This lid closes a drone's battery case and holds the battery in the craft. Measure x from the craft's centre plane, y aft and z above ground.

It is glued to the tray at z 15 on a common outline, 25 wide from y -20.9 to 46 and narrowing to 14 at y 54. Tray pegs of 1.6 mm stand at (±9, -1) and (±6.8, 47), up to z 15.7. A tray post at (0, 49.5) rises to z 19.1, as a stop for a latch above it. The front pair also passes a circuit board whose top is at z 13.3 and which must be held down. The cell below reaches z 20.3 and may swell a little. Connectors need front openings at x 0.4 to 8.8 up to z 18.4, and x -9.7 to -1.5 up to z 16.5. A charging lamp sits under (-5.6, -4.8).

The craft's channel has its ceiling at z 23.1, open above x ±5 aft of y 39.2. The hull's tail wall has its inner face near y 43.35 and its lower edge at z 23. The battery must stay in until a thumb releases it, at about 3.5 N. Annual need: 200,000.

A separate latch would add a piece and a spring, so I cut the latch out of the lid's own roof. ABS moulded at 1.1 mm is springy enough.

The tongue is 8 mm wide and runs from y 32 to 51 between two 1 mm slits. It is 1.7 mm thick at the root and thins to 1.1, which spreads the bending. Its barb stands 1 mm above the roof at z 22.8, so it catches the tail wall by 0.8 mm. Snapping in past that wall would strain the root of an even 1.7 mm tongue by 1.5 x 1.7 x 0.8 / 11.2² = 1.6 %; the taper lowers this to about 1.3 %. A ridge at the free end, outside the hull, gives the thumb a grip, and the tray's post stops the tongue after 2.6 mm.

Four 3.4 mm bosses come down to z 13.3 with 1.7 mm bores for the pegs. The front two press the board onto the tray, and short ribs tie them to the side walls. The roof leaves 1.4 mm over most of the cell for swelling. A chamfer of nearly 0.8 mm on the upper front edge leads the battery into its channel. The lamp shows through a 1.5 mm hole.

The part in build123d (millimetres):

```python
"""Battery lid."""

from math import radians, tan
from build123d import *

PACK_HALF, PACK_FRONT, PACK_BACK, PACK_TAIL, PACK_WALL = 12.5, -20.9, 45, 54, 1.1
PACK_SEAM = 15
PACK_TOP = 22.8
PACK_PEGS = [(9, -1), (-9, -1), (6.8, 47), (-6.8, 47)]
PACK_LEAD = 0.9
LATCH_ROOT = 32
LATCH_BARB = 43.2
LATCH_END = 51
LATCH_W = 8
LATCH_ROOT_T, BARB_H = 1.7, 1    # the barb catches by 0.8, and lets go at 3.5 N
PLUG_X = 4.6
PLUG_Z = 15.8
USB_X = -5.6
BOARD_T = 0.8
CHARGE_Y = -8.8
CHARGE_Z = 12.5


def sketch(points, at=Plane.XY):
    """A polygon; a third number rounds that corner."""
    with BuildSketch(at) as face:
        Polygon(*[p[:2] for p in points], align=None)
        for x, y, radius in (p for p in points if len(p) > 2):
            fillet(face.vertices().sort_by_distance((x, y, 0))[0], radius)
    return face.sketch


def both(half):
    """A whole outline from its half at +x."""
    return half + [(-p[0], *p[1:]) for p in half[::-1] if p[0]]


def flipped(points, sx=1, sy=1):
    return [(sx * p[0], sy * p[1], *p[2:]) for p in points]


def rect(x0, x1, y0, y1, radius=0):
    return [(x, y, radius) if radius else (x, y) for x, y in ((x0, y0), (x1, y0), (x1, y1), (x0, y1))]


def inset(points, by):
    """The outline with every side moved inward."""
    sense = 1 if sum(a[0] * b[1] - b[0] * a[1] for a, b in zip(points, points[1:] + points[:1])) > 0 else -1
    moved = []
    for a, b, c in zip(points[-1:] + points[:-1], points, points[1:] + points[:1]):
        m, n = (Vector(p[1] - q[1], q[0] - p[0]).normalized() * sense for p, q in ((a, b), (b, c)))
        shift = (m + n) * (by / (1 + m.dot(n)))
        convex = m.cross(n).Z * sense > 0
        moved.append((b[0] + shift.X, b[1] + shift.Y, *(max(r - by if convex else r + by, 0.3) for r in b[2:])))
    return moved


def stack(levels, at=Plane.XY, mode=Mode.ADD, ruled=True):
    """A loft through (height, outline) levels."""
    return loft([sketch(points, at.offset(z)) for z, points in levels], ruled=ruled, mode=mode)


def prism(points, z0, z1, draft=0.0, at=Plane.XY, mode=Mode.ADD):
    """The outline at z0, drawn to z1 and narrowing by the draft angle."""
    if draft:
        return stack([(z0, points), (z1, inset(points, abs(z1 - z0) * tan(radians(draft))))], at, mode)
    return extrude(sketch(points, at.offset(z0)), z1 - z0, dir=at.z_dir, mode=mode)


def post(place, d, z0, z1, draft=0.0, at=Plane.XY, mode=Mode.ADD):
    """A round boss or hole, d across at z0, narrowing by the draft angle toward z1."""
    if draft:
        return turned([(0, z0), (d / 2, z0), (d / 2 - abs(z1 - z0) * tan(radians(draft)), z1), (0, z1)], place, mode, at)
    with BuildSketch(at.offset(z0)) as face:
        with Locations(place):
            Circle(d / 2)
    return extrude(face.sketch, z1 - z0, dir=at.z_dir, mode=mode)


def turned(profile, place=(0, 0), mode=Mode.ADD, at=Plane.XY):
    """A profile of (radius, height) revolved about the plane's normal through a place."""
    centre = at.from_local_coords(place)
    return revolve(sketch(profile, Plane(centre, at.x_dir, -at.y_dir)), Axis(centre, at.z_dir), mode=mode)


CUT = Mode.SUBTRACT
SIDE = Plane.YZ                                              # sketches in y, z; heights along +x


def pack_plan():
    return both([(PACK_HALF, PACK_FRONT, 1.2), (PACK_HALF, PACK_BACK + 1, 2), (7, PACK_TAIL, 2)])


def pack_mouths():
    """The openings for the socket and the micro-USB plug: x0, x1, z0, z1."""
    top = CHARGE_Z + BOARD_T
    return [(PLUG_X - 4.2, PLUG_X + 4.2, top, PLUG_Z + 2.6), (USB_X - 4.1, USB_X + 4.1, top - 0.2, top + 3.2)]


half = LATCH_W / 2
with BuildPart() as lid:
    prism(pack_plan(), PACK_SEAM, PACK_TOP, 1)
    prism(inset(pack_plan(), PACK_WALL), PACK_SEAM, PACK_TOP - PACK_WALL, 1, mode=CUT)
    for place in PACK_PEGS:
        post(place, 3.4, CHARGE_Z + BOARD_T, PACK_TOP - 0.5, -0.5)
        if place[1] < 0:
            prism(flipped(rect(abs(place[0]) + 1, PACK_HALF - 0.5, place[1] - 1.2, place[1] + 1.2), place[0] / abs(place[0])), PACK_SEAM + 0.1, PACK_TOP - 0.5, -0.5)
        post(place, 1.7, CHARGE_Z, PACK_SEAM + 1.5, mode=CUT)
    for x0, x1, _, z1 in pack_mouths():
        prism(rect(x0, x1, PACK_FRONT - 1, PACK_FRONT + 1.5), PACK_SEAM - 1, z1, mode=CUT)
    prism([(PACK_FRONT - 1, PACK_TOP - PACK_LEAD - 1), (PACK_FRONT + PACK_LEAD + 1, PACK_TOP + 1), (PACK_FRONT - 1, PACK_TOP + 1)], -15, 15, at=SIDE, mode=CUT)
    # Latch: a tapered tongue with a barb behind the hull's tail wall, and a ridge for the thumb
    under = PACK_TOP - PACK_WALL
    prism([(LATCH_ROOT - 8, under), (LATCH_ROOT - 2, PACK_TOP - LATCH_ROOT_T), (LATCH_ROOT + 1, PACK_TOP - LATCH_ROOT_T), (LATCH_BARB + 2, under)], -half, half, at=SIDE)
    slit = both([(half + 1, LATCH_END + 1), (half + 1, LATCH_ROOT), (half, LATCH_ROOT), (half, LATCH_END)])
    prism(slit, PACK_TOP - 2, PACK_TOP + 1, mode=CUT)
    prism([(LATCH_BARB - 3, PACK_TOP), (LATCH_BARB, PACK_TOP), (LATCH_BARB, PACK_TOP + BARB_H), (LATCH_BARB - 0.5, PACK_TOP + BARB_H)], -half, half, at=SIDE)
    prism(rect(-half, half, LATCH_END - 1.2, LATCH_END), PACK_TOP, PACK_TOP + 1)
    post((USB_X, CHARGE_Y + 4), 1.5, PACK_TOP - 2, PACK_TOP + 1, mode=CUT)        # the charging lamp shines through

result = lid.part
```
